- Top cover of a toy quadcopter. It hides the electronics, carries a light, and comes off by hand for service.
- Datum: centre axis, floor at z = 0, rear +y.
- Sits on the hub's rim at z 17.6, outer radius 22.4, inner 21.3. On the four diagonals the rim is a roof with its underside at z 16.5, free to be gripped from inside.
- Below it: a circuit board with its top at z 18.7; four sockets 3.5 mm tall at radii of about 16 to 20; a battery socket up to z 21.5, ending at y 21.5.
- The battery's cap slides in from the rear, up to z 21.3, and ends at y 26.
- On top: a light dome with a flange of 8 mm radius, and a ring of 12.9 mm radius with three 1.4 mm pegs at radius 10.3 (90°, 210°, 330°). Both sit at z 22.3.
- Propeller tips pass 27.7 mm from the centre on the diagonals.
- 100,000 a year; it is the face of the product.

The tall sockets stand near the edge and the low parts in the middle, so the canopy rises to a crest at 17 mm radius, z 26.2, and dips inside it to a dish at z 22.3. The dish seats dome and ring. An 11 mm hole lets the light through, and three 1.6 mm holes pass the pegs.

White ABS is moulded in a polished cavity, with a 1 mm wall.

Four hooks reach down inside the rim on the diagonals and catch by 0.3 mm under the roofs. Their barbs slope at 35° to the pull, so a firm lift frees them without a tool.

The lift needs a grip. At the rear a lip rises at 16° and stands 3.6 mm beyond the canopy's circle. It also covers the battery's cap. Below it the canopy's wall is cut away behind y 18, which leaves the cap's way open.

The part in CadQuery (millimetres):

```python
"""Canopy."""

import math
import cadquery as cq

WALL = 1
PLAY, ROOM = 0.05, 0.1  # a side: where pieces locate, and where they only pass
DRAFT, LEAST_DRAFT = 1, 0.6
HUB_R = 22.4
HUB_WALL = 1.1
SEAM_Z = 17.6
CANOPY_R, CREST_R, CREST_Z, DISH_R, DISH_Z = 22.6, 17, 26.2, 13, 22.3
SHOULDER = [(CANOPY_R, SEAM_Z), (22.35, 20), (21.3, 22.6), (19.6, 24.7), (17.7, 26)]
SHOULDER_INSIDE = [(CANOPY_R - WALL, SEAM_Z), (21.38, 19.8), (20.45, 22.1), (18.95, 23.95), (17.2, 25.15)]
DISH = [(16.4, 25.9), (15.1, 24.1), (DISH_R, 22.7)]
DISH_INSIDE = [(15.7, 23.4), (13.1, DISH_Z - WALL)]
HOOK_W, HOOK_ROOT, HOOK_LOW = 1.5, 1.4, 15.1  # the hooks catch under the roofs in the hub's rim
BARB, BARB_SLOPE = 0.32, 35  # degrees from the pull, so that lifting the lip frees them
CANOPY_REAR = 20
LIP_HALF, LIP_LONG, LIP_Y, LIP_SLOPE, LIP_T, LIP_FREE = 11.8, 13.9, 12.3, 16, 1, 18
LIGHT_HOLE_D = 11
PEG_R = 10.3
PEG_D = 1.4
PLUG_L = 6.3
PLUG_TOP = 16.5


def lean(height, degrees=DRAFT):
    return height * math.tan(math.radians(degrees))


LIP_PLANE = cq.Plane(
    origin=(0, CREST_R, CREST_Z - 0.1),
    xDir=(1, 0, 0),
    normal=(0, -math.sin(math.radians(LIP_SLOPE)), math.cos(math.radians(LIP_SLOPE))),
)


def lip_column(inset, below, taper, start):
    """What stands under the lip: from y = start on, up to so far below its top face."""
    spread = lean(CREST_Z + 2 - SEAM_Z, taper)
    long, half = LIP_LONG - inset, LIP_HALF - inset
    column = (
        cq.Workplane("XY", origin=(0, 0, SEAM_Z))
        .moveTo(0, LIP_Y)
        .ellipse(long + spread, half + spread, rotation_angle=-90)
        .workplane(offset=2 * (CREST_Z + 2 - SEAM_Z))
        .moveTo(0, LIP_Y)
        .ellipse(long - spread, half - spread, rotation_angle=-90)
        .loft()
    )
    above = cq.Workplane(LIP_PLANE).workplane(offset=-below).rect(100, 100).extrude(50)
    behind = cq.Workplane("XZ", origin=(0, start, 0)).rect(100, 100).extrude(50)
    return column.cut(above).cut(behind)


def canopy_room():
    """The inside of the canopy, with the opening under the lip."""
    hood = lip_column(WALL, LIP_T, DRAFT, LIP_Y + 1.5).cut(
        cq.Workplane("XY").circle(CREST_R + 0.6).extrude(2 * CREST_Z)
    )
    rear = (
        cq.Workplane("YZ")
        .polyline([
            (CANOPY_REAR, SEAM_Z),
            (CANOPY_REAR + 0.2, DISH_Z - 1),
            (CANOPY_R + 1, DISH_Z - 1),
            (CANOPY_R + 1, SEAM_Z),
        ])
        .close()
        .extrude(LIP_HALF + 1, both=True)
    )
    return (
        cq.Workplane("XZ")
        .moveTo(*SHOULDER_INSIDE[0])
        .spline(SHOULDER_INSIDE[1:], includeCurrent=True)
        .threePointArc(*DISH_INSIDE)
        .lineTo(0, DISH_Z - WALL)
        .lineTo(0, SEAM_Z)
        .close()
        .revolve(360, (0, 0, 0), (0, 1, 0))
        .union(hood)
        .union(lip_column(-0.1, LIP_T, 3, LIP_FREE))
        .union(rear)
    )


def canopy_hook():
    """It grows from the canopy's wall and reaches down inside the hub. Its barb's slope lies on the inner edge of a roof in the hub's rim."""
    edge, roof = HUB_R - HUB_WALL - ROOM / 5, PLUG_TOP + PLAY - lean(PLUG_L, LEAST_DRAFT)
    back, wall, slope = edge - ROOM, CANOPY_R - WALL / 2, math.tan(math.radians(BARB_SLOPE))
    crest = roof - BARB / slope
    sides = (
        cq.Workplane("XY", origin=(CANOPY_R / 2, 0, HOOK_LOW))
        .rect(CANOPY_R, HOOK_W - 0.3)
        .workplane(offset=DISH_Z + 1.6 - HOOK_LOW)
        .rect(CANOPY_R, HOOK_W)
        .loft()
    )
    return (
        cq.Workplane("XZ")
        .polyline([
            (back - 0.9, HOOK_LOW),
            (back - ROOM, HOOK_LOW),
            (edge + BARB, crest - ROOM),
            (edge + BARB, crest),
            (back, roof + ROOM / slope),
            (back, SEAM_Z),
            (wall, SEAM_Z),
            (wall - 0.4, SEAM_Z + 2.5),
            (back - 0.4, DISH_Z),
            (back - HOOK_ROOT - 0.1, DISH_Z + 1.4),
            (back - HOOK_ROOT, SEAM_Z - 0.6),
        ])
        .close()
        .extrude(HOOK_W / 2, both=True)
        .intersect(sides)
    )


lip = (
    lip_column(0, 0, DRAFT, LIP_Y - 1)
    .faces(">Z")
    .edges("not %LINE")
    .fillet(0.4)
    .cut(cq.Workplane("XY").circle(CREST_R).extrude(2 * CREST_Z))
)
canopy = (
    cq.Workplane("XZ")
    .moveTo(*SHOULDER[0])
    .spline(SHOULDER[1:], includeCurrent=True)
    .threePointArc((CREST_R, CREST_Z), DISH[0])
    .threePointArc(DISH[1], DISH[2])
    .lineTo(DISH_R, DISH_Z)
    .lineTo(0, DISH_Z)
    .lineTo(0, SEAM_Z)
    .close()
    .revolve(360, (0, 0, 0), (0, 1, 0))
    .union(lip)
    .cut(canopy_room())
)
hook = canopy_hook()
for angle in (45, 135, 225, 315):
    canopy = canopy.union(hook.rotate((0, 0, 0), (0, 0, 1), angle))

# the LEDs shine through the floor of the dish; the ring's pegs pass it
light_hole = cq.Workplane("XY", origin=(0, 0, DISH_Z)).circle(LIGHT_HOLE_D / 2).extrude(-WALL)
peg_holes = (
    cq.Workplane("XY", origin=(0, 0, DISH_Z))
    .polarArray(PEG_R, 90, 360, 3)
    .circle(PEG_D / 2 + ROOM)
    .extrude(-WALL)
)
canopy = canopy.cut(light_hole).cut(peg_holes)

result = canopy
```
